This is the lower half of a case that protects a drone's flight controller from dust and loose wires. From its underside, which is stuck down on a flat foam pad, the circuit board's lower face lies at 3.5 mm. The board is 36 mm square and 1.6 mm thick, has 2.2 mm holes on a 30.5 mm square, and its solder tails stand 1.4 mm below it. The upper half is 39 mm square with 3 mm corners and has M2 threads over the board's holes, starting at 5.1 mm. Each craft has one, 1,500 a year.

The board must lie flat and touch metal only at its corners. The tray is milled from 6061-T6 and anodised, since 1,500 a year does not call for a casting tool.

It matches the upper half's 39 mm square and is 3.5 mm high. A cross-shaped pocket leaves a 1 mm floor, 1.2 mm walls and four corner bosses at full height. The pocket is 36.6 mm across, so the 36 mm board rests on the bosses alone, and the 2.5 mm of depth clears the 1.4 mm solder tails.

The screws come from below through 2.2 mm holes with 90 degree countersinks of 4.5 mm, which keep the underside flat for the foam. A countersink is about 1.15 mm deep, more than the floor is thick, so it has to sit in the bosses.

The part in CadQuery (millimetres):

```python
"""Controller tray."""

import cadquery as cq

CLEAR_M2 = 2.2
SINK_M2 = 4.5  # for an ISO 10642 head
FC_HOLES = 30.5
CASE = 39
CASE_R = 3
CASE_WALL = 1.2
CASE_FLOOR = 1
CASE_BOSS = 12.5
TRAY_H = 3.5


def both_sides(points):
    return [(s * x, y) for x, y in points for s in (1, -1)]


FC_CORNERS = both_sides([(FC_HOLES / 2, FC_HOLES / 2), (FC_HOLES / 2, -FC_HOLES / 2)])


def case_pocket():
    """The room between the four corner bosses"""
    inside = CASE - 2 * CASE_WALL
    floor = cq.Workplane("XY", origin=(0, 0, CASE_FLOOR))
    inner = cq.selectors.BoxSelector(
        (-CASE_BOSS - 1, -CASE_BOSS - 1, 0),
        (CASE_BOSS + 1, CASE_BOSS + 1, CASE_FLOOR + TRAY_H + 1),
    )
    return (
        floor.rect(inside, 2 * CASE_BOSS)
        .extrude(TRAY_H)
        .union(floor.rect(2 * CASE_BOSS, inside).extrude(TRAY_H))
        .edges("|Z")
        .edges(inner)
        .fillet(2.7)
        .edges("|Z and (>X or <X or >Y or <Y)")
        .fillet(1.6)
    )


tray = (
    cq.Workplane("XY")
    .rect(CASE, CASE)
    .extrude(TRAY_H)
    .edges("|Z")
    .fillet(CASE_R)
    .cut(case_pocket())
    .faces("<Z")
    .workplane(origin=(0, 0, 0))
    .pushPoints(FC_CORNERS)
    .cskHole(CLEAR_M2, SINK_M2, 90)
)

result = tray
```
